The dust bin of a robot vacuum has a hinged cover that must close airtight, or the fan draws air past the dirt. Design the seal between cover and rim. Datum: the middle of the cover's front edge.

- Cover: 129 mm wide, 76.5 mm deep, corners of 11.5 mm radius. A notch for the latch, 26 mm wide and 13.6 mm deep, is cut into the front edge.
- A skirt under the cover drops into the bin, 2.2 mm inside the outline. Round the latch it steps back to 15.4 mm behind the front edge, over a width of 38.8 mm.
- Bin rim: 1.8 mm wide along the outline. Round the latch it runs 12.9 to 19 mm from the middle at the sides, and 13.5 to 15 mm behind the front edge.
- Gap between cover and rim when shut: 1.3 mm.
- Suction to 1,400 Pa; rinsed with water.
- 100,000 needed yearly.

Since the bin is rinsed, the seal must not soak up water, which points to closed-cell foam. Die cutting suits a flat ring with an irregular outline.

I take 2 mm sheet. The 1.3 mm gap squeezes it by 0.7 mm, about a third.

The skirt locates the ring: its inner edge follows the skirt's outline, so it can't be stuck on askew. The outer edge stays 0.1 mm inside the cover's, so no foam shows or catches. That gives a band 2.1 mm wide over the 1.8 mm rim.

At the latch the ring steps back with the cover. It is 1.7 mm wide behind the notch, where it covers 1.3 mm of the 1.5 mm rim; this is its narrowest seat. Beside the notch it widens to 6.3 mm, because the rim is 6.1 mm wide there.

CAD program (FreeCAD, mm):

```python
"""Cover gasket. Closed-cell foam, which the bin's rim squeezes by a third.

x points forward, with the cover's front edge at x = 22; z points from the cover's underside down to the rim.
"""

import math
import FreeCAD as App
import Part
from FreeCAD import Vector

BIN_X = (-54.5, 22)
BIN_Y = 64.5
BIN_R = 11.5
BIN_T = 1.8
LATCH_Y = 12.4
LATCH_X = 11.5
LATCH_TRAVEL = 3
LATCH_BOX = (7, 19)


def whole(half):
    """A symmetric outline from its right half."""
    return half + [(x, -y, r) for x, y, r in reversed(half)]


def outline(corners, inset=0.0):
    """A face through counterclockwise corners (x, y, radius), moved inward by inset."""
    points = [Vector(x, y, 0) for x, y, r in corners]
    runs = []
    for k, corner in enumerate(points):
        u = (corner - points[k - 1]).normalize()
        v = (points[(k + 1) % len(points)] - corner).normalize()
        normals = [Vector(-w.y, w.x, 0) for w in (u, v)]
        point = corner + (normals[0] + normals[1]) * (inset / (1 + u.dot(v)))
        bend, convex = u.getAngle(v), math.copysign(1, u.cross(v).z)
        r = corners[k][2] - inset * convex
        setback = r * math.tan(bend / 2)
        middle = point + (v - u).normalize() * (r * (1 / math.cos(bend / 2) - 1))
        runs.append([point - u * setback, middle, point + v * setback])
    edges = []
    for run, following in zip(runs, runs[1:] + runs[:1]):
        edges.append(Part.Arc(*run).toShape())
        edges.append(Part.LineSegment(run[-1], following[0]).toShape())
    return Part.Face(Part.Wire(edges))


def notched(inset, x, y):
    """Outline of the cover or its skirt: the bin's, moved inward by inset, and stepping back to x round the latch, as far as y to each side."""
    (x0, x1), r = BIN_X, BIN_R - inset
    return whole([(x, y, 0.5), (x1 - inset, y, 0.5), (x1 - inset, BIN_Y - inset, r), (x0 + inset, BIN_Y - inset, r)])


COVER = notched(0, LATCH_X - LATCH_TRAVEL - 0.1, LATCH_Y + 0.6)
SKIRT = notched(BIN_T + 0.4, LATCH_BOX[0] - 0.4, LATCH_BOX[1] + 0.4)

height = Vector(0, 0, 2)
gasket = outline(COVER, 0.1).extrude(height).cut(outline(SKIRT).extrude(height))

result = gasket
Part.show(result)
```
